Straight after the motor of a micro servo comes a compound gear, free on a fixed 1.5 mm pin and turning at up to 5,700 rpm in grease. The motor's pinion has 11 teeth, module 0.15, shift +0.35, and stands 5.475 mm away; its teeth end 0.7 mm above this gear's underside. The gear drives a wheel of 48 teeth, module 0.2, shift -0.35, at 6.0 mm centre distance, lying from 0.85 to 1.75 mm above the same underside. The next gear on the pin starts at 2.05 mm. At stall the driven wheel asks for about 0.021 N m from it, with the friction of the gears that follow. Production is 30,000 a year.

The two centre distances settle the teeth: 62 on the wheel and 12 on the pinion. Both modules are finer than our hobs can cut, so the gear is metal injection moulded in one piece from 42CrMo4 and hardened.

The wheel is 0.7 mm thick, which matches the motor pinion's reach and leaves 0.15 mm below the driven wheel. The pinion stands on it to a total height of 2.0 mm, covering the driven wheel's full width with 0.05 mm of end play above. Its teeth carry only 0.021 / 0.0012 = 17.5 N. Steel is still needed, because just 0.26 mm of wall remains between tooth root and bore.

Moulded teeth scatter more than cut ones, so those of the wheel are thinned by 0.04 mm. The bore is sized to 1.515 mm before hardening, and its lower edge is chamfered to lead in the pin.

The part in build123d (millimetres):

```python
"""First gear."""

import math
from collections import namedtuple
from build123d import *

THINNING = 0.04
MOULDED_THINNING = 0.26
FINE_SHIFT = 0.35
Gear = namedtuple("Gear", "module teeth shift tip thinning angle", defaults=(THINNING, 20))


def stage(module, pinion, wheel, shift, wheel_thinning):
    pair = ((pinion, shift, THINNING), (wheel, -shift, wheel_thinning))
    return [Gear(module, z, x, round(module * (z + 2 + 2 * x), 2), thinning) for z, x, thinning in pair]


def root_d(gear):
    return gear.module * (gear.teeth - 2.5 + 2 * gear.shift)


MOTOR_PINION, WHEEL_1 = stage(0.15, 11, 62, FINE_SHIFT, MOULDED_THINNING)
PINION_1, WHEEL_2 = stage(0.2, 12, 48, FINE_SHIFT, MOULDED_THINNING)
MIDDLE_PIN_D = 1.5
PIN_PLAY = 0.015
MIDDLE_BORE = MIDDLE_PIN_D + PIN_PLAY
BREAK = 0.1
GEAR_1_H = 2.0
WHEEL_1_T = 0.7


def level(z):
    return Plane.XY.offset(z)


def polar(radius, degrees):
    return (radius * math.cos(math.radians(degrees)), radius * math.sin(math.radians(degrees)))


def flank(gear):
    """Radius and half angle of a tooth at its root, and at the foot, middle and tip of its involute."""
    pitch, angle = gear.module * gear.teeth / 2, math.radians(gear.angle)
    base, root = pitch * math.cos(angle), root_d(gear) / 2
    half = (math.pi / 2 + 2 * gear.shift * math.tan(angle) - gear.thinning) / gear.teeth + math.tan(angle) - angle
    foot = max(base, root)
    radii = (foot, (foot + gear.tip / 2) / 2, gear.tip / 2)
    curve = [(r, math.degrees(half - math.tan(math.acos(base / r)) + math.acos(base / r))) for r in radii]
    return [(root, curve[0][1]), *curve]


def toothed(gear, z=0.0):
    """An involute gear's outline, with a tooth on +x."""
    root, foot, middle, tip = flank(gear)
    step = 360 / gear.teeth
    with BuildSketch(level(z)) as outline:
        with BuildLine():
            for centre in (k * step for k in range(gear.teeth)):
                for side in (-1, 1):
                    points = [polar(r, centre + side * half) for r, half in (root, foot, middle, tip)]
                    if foot[0] > root[0]:
                        Line(points[:2])
                    ThreePointArc(points[1:])
                CenterArc((0, 0), tip[0], centre - tip[1], 2 * tip[1])
                CenterArc((0, 0), root[0], centre + root[1], step - 2 * root[1])
        make_face()
    return outline.sketch


with BuildPart() as gear:
    extrude(toothed(WHEEL_1), amount=WHEEL_1_T)
    extrude(toothed(PINION_1, WHEEL_1_T), amount=GEAR_1_H - WHEEL_1_T)
    Hole(MIDDLE_BORE / 2)
    chamfer(gear.faces().sort_by(Axis.Z)[0].inner_wires()[0].edges(), BREAK)

result = gear.part
```
